A tabletop conveyor has a camera column behind it, and this part ties that column to the conveyor's frame. Measured across the machine from the belt's centre line, the two frame rails rest on it and are screwed down from above at 48 mm on the near side and 78 mm on the far side, 25 mm either way along the belt. The column's foot, 64 × 60 mm, is centred at 180 mm and takes four wood screws, 50 mm apart along the belt and 44 mm across it. Rails and foot need one level, 40 mm above the table, and a 20 mm thick sole, 70 × 240 mm, goes underneath, centred 77 mm behind the belt's centre line and 37 mm from the column's middle towards the belt's discharge end. The camera head's weight gives about 0.7 N m, and someone may knock it with 20 N, 470 mm above this part. It is used indoors; one is needed a year.

The part has to join three things at one level, so a plain board does it: 95 × 278 × 20 mm spruce, sawn to length and drilled in a jig. The 20 mm thickness fills the gap between sole and rails.

Its middle lies 77 mm behind the belt's centre line, so it runs from 62 mm on the near side to 216 mm on the far side. That leaves 14 mm of wood beyond the last foot screws.

The knock gives 20 × 0.47 = 9.4 N m. Across the board, less two 2.8 mm pilot holes, that is 9400 / (89 × 20² / 6) = 1.6 MPa, which is little for spruce.

Rail and foot screws come from above into 2.8 mm pilots. Three 4.5 mm holes, countersunk in the top face, take the screws down into the sole, so their heads lie under the level of the rails.

CAD program (FreeCAD, mm):

```python
"""Column board. The origin is the middle of its underside, 77 mm behind the belt's centre line; +y points to the far side, -x to the belt's discharge end."""

import FreeCAD as App
import Part
from FreeCAD import Vector

CLEAR = {3: 3.4, 4: 4.5, 5: 5.5, 6: 6.6, 8: 9}
PILOT = {3: 2, 3.5: 2.5, 4: 2.8, 4.2: 3}
WOOD_HEAD = {3: 6, 4: 8}
BOARD_T, BOARD_W = 20, 95
FOOT_L = 278
SOLE_SCREWS = [(-27, -104), (-27, 104), (-32, 20)]
COLUMN_Y = 180
COLUMN_BOARD_Y, COLUMN_BOARD_SCREWS = 77, [(x, y) for x in (-25, 25) for y in (-48, 78)]
COLUMN_FOOT_SCREWS = [(x, y) for x in (-25, 25) for y in (-22, 22)]


def holes(shape, points, d, depth, sink=0):
    """Drills down into the shape from the points; sink: a 90 degree countersink's diameter."""
    for p in points:
        shape = shape.cut(Part.makeCylinder(d / 2, depth, p - Vector(0, 0, depth)))
        if sink:
            shape = shape.cut(Part.makeCone(0, sink / 2, sink / 2, p - Vector(0, 0, sink / 2)))
    return shape


pilots = COLUMN_BOARD_SCREWS + [(x, COLUMN_Y + y) for x, y in COLUMN_FOOT_SCREWS]
centre = COLUMN_BOARD_Y
sole_back = 0

part = Part.makeBox(BOARD_W, FOOT_L, BOARD_T, Vector(-BOARD_W / 2, -FOOT_L / 2, 0))
part = holes(part, [Vector(x + sole_back, y, BOARD_T) for x, y in SOLE_SCREWS], CLEAR[4], BOARD_T, sink=WOOD_HEAD[4])
part = holes(part, [Vector(x, y - centre, BOARD_T) for x, y in pilots], PILOT[4], BOARD_T)

result = part
Part.show(result)
```
